When a coupling is pushed onto a servo motor's shaft, the front bearing must not slide back out of its seat. This part holds it there.
- Push on the bearing: 98 N, away from the shoulder that it sits against.
- Bearing: outer ring 22 outside and 18.2 inside; inner ring 13.8 outside, turning at up to 6000 rpm. Only the outer ring may be touched.
- The housing has a round recess of 31.2 diameter behind the bearing, with three M2 threads at 13 radius, 120° apart. The recess floor lies 0.04 below the bearing's end face.
- An insulating washer covers the recess 1.3 behind the bearing's face, so nothing may stand higher, screw heads included.
- It is warm and dry inside.
- 30,000 a year.

A flat steel ring does the job, stamped from DC01 sheet and zinc plated. It is 1.21 mm thick, which leaves 0.09 mm under the washer.

The 31 mm outside drops into the recess with 0.1 mm all round. The 19 mm bore overlaps the outer ring by 1.5 mm and stays 2.6 mm clear of the turning inner ring. Because the bearing stands 0.04 mm proud, tightening the screws presses the plate on the bearing first.

Screw heads must not stand up, so the three 2.2 mm holes are countersunk to 3.7 mm for low-head M2 screws. The countersink is 0.75 mm deep and leaves a 0.46 mm land; a full-size head, 1.2 mm high, would need nearly the whole plate. Each screw carries about 33 N of the push.

The model, in OpenSCAD:

```openscad
// Bearing retainer. Bears on the front bearing's outer ring and takes the inward thrust

$fn = 192;

M2_CLOSE = 2.2;
RING_RELIEF_D = 19;
RETAINER_D = 31;
RETAINER_T = 1.21;
RETAINER_SCREWS = 3;
RETAINER_SCREW_R = 13;
RETAINER_SINK_D = 3.7;

eps = 0.01;

module ring(outside, bore, length) {
    linear_extrude(length)
        difference() {
            circle(d = outside);
            circle(d = bore);
        }
}

// 90 degree countersunk hole, down from z = 0 through a plate of the given thickness
module countersunk_hole(d, sink_d, thickness) {
    r = d / 2;
    sink_r = sink_d / 2;
    rotate_extrude()
        polygon([
            [0, -thickness - eps],
            [r, -thickness - eps],
            [r, r - sink_r],
            [sink_r + eps, eps],
            [0, eps]
        ]);
}

difference() {
    ring(RETAINER_D, RING_RELIEF_D, RETAINER_T);
    for (k = [0 : RETAINER_SCREWS - 1])
        rotate(k * 360 / RETAINER_SCREWS)
            translate([RETAINER_SCREW_R, 0, RETAINER_T])
                countersunk_hole(M2_CLOSE, RETAINER_SINK_D, RETAINER_T);
}
```
